An emergency stop button has to stand, facing up, at the front top corner of a robot's frame. Design what holds it. A palm hits the button with 150 N straight down.

Datum: where the button's axis meets its seat; x right, y forward, z up. The button is a 22 mm panel unit to IEC 60947-5-1 with its key forward, a 30 mm collar, and a 40 mm head that starts 31 mm above the seat. Its 27 mm nut goes on from below.

Behind it, at y −23.5, lie the flush front faces of an upright and a cross rail, both 25 mm slotted profile. Upright: centred at x 22. Rail: centred at z 14.5, ending at x 9.5. Their slots take M5 nuts. The lip of an enclosure's spacer covers the upright's front face from x 30.5 to its right edge, between z 1 and 27, and stands out to y −19.5. The rail must also be kept from rolling about its own length.

The ground behind the button must be yellow. Damp air with ammonia, bare hands. 20 a year.

One folded angle does both jobs. Its upright leg lies across post and rail, with an M5 hole on each at x ±22, so the rail can't roll without turning the post.

I use 5052 sheet, 3 mm thick and 60 mm wide, laser-cut and folded once. Its right edge, at x 30, ends 0.5 mm short of the spacer's lip, so it can't be wider there. The blow acts 23.5 mm from the frame: 150 × 23.5 = 3.5 N m on a section of 90 mm³, or 39 MPa at the fold, about a fifth of yield.

The shelf runs 20 mm ahead of the axis, which carries the whole collar. At the back the collar clears the fold's inner radius by 2.5 mm. The leg ends 24.5 mm above the seat, below the button's head. The 22.3 mm hole has a 3.2 mm notch for the key, which stops the button from turning.

The front corners have a 10 mm radius and the piece is tumbled, because hands come here in a hurry. Yellow powder coat gives the ground colour.

CAD program (CadQuery, mm):

```python
"""Stop shelf. An angle, bolted to the fronts of post and upper rail, so that the rail can't roll; origin on top of the shelf, under the button."""

import cadquery as cq

M5_CLEAR = 5.5
PANEL_HOLE, PANEL_NOTCH = 22.3, (3.2, 13)  # IEC 60947-5-1 panel units; width of the key notch, and its end from the axis
PROFILE = 25
HALF = PROFILE / 2
POST_X = 145
POST_Y = 220
MAST_TOP = 590
UPPER_Z = MAST_TOP - HALF
STOP_AT = (123, 256)
SHELF_Z = 563
SHELF_T = 3
SHELF_W = 60
SHELF_FRONT = 20
SHELF_BOLT = POST_X - STOP_AT[0]
SIDES = (1, -1)


rail, bolts = POST_Y + HALF - STOP_AT[1], UPPER_Z - SHELF_Z
section = [
    (rail, bolts + 10),
    (rail, -SHELF_T),
    (SHELF_FRONT, -SHELF_T),
    (SHELF_FRONT, 0),
    (rail + SHELF_T, 0),
    (rail + SHELF_T, bolts + 10),
]

result = (
    cq.Workplane("YZ")
    .polyline(section)
    .close()
    .extrude(SHELF_W / 2, both=True)
    # the bend; inside radius one thickness
    .edges(cq.selectors.NearestToPointSelector((0, rail + SHELF_T, 0)))
    .fillet(SHELF_T)
    .edges(cq.selectors.NearestToPointSelector((0, rail, -SHELF_T)))
    .fillet(2 * SHELF_T)
    # front corners
    .edges("|Z and >Y")
    .fillet(10)
    # hole for a 22 mm unit, with the key notch forward
    .copyWorkplane(cq.Workplane("XY"))
    .circle(PANEL_HOLE / 2)
    .cutBlind(-SHELF_T)
    .copyWorkplane(cq.Workplane("XY", origin=(0, PANEL_NOTCH[1] / 2, 0)))
    .rect(*PANEL_NOTCH)
    .cutBlind(-SHELF_T)
    # bolts to the rail and post
    .copyWorkplane(cq.Workplane("XZ", origin=(0, rail, bolts)))
    .pushPoints([(s * SHELF_BOLT, 0) for s in SIDES])
    .circle(M5_CLEAR / 2)
    .cutBlind(-SHELF_T)
)
```
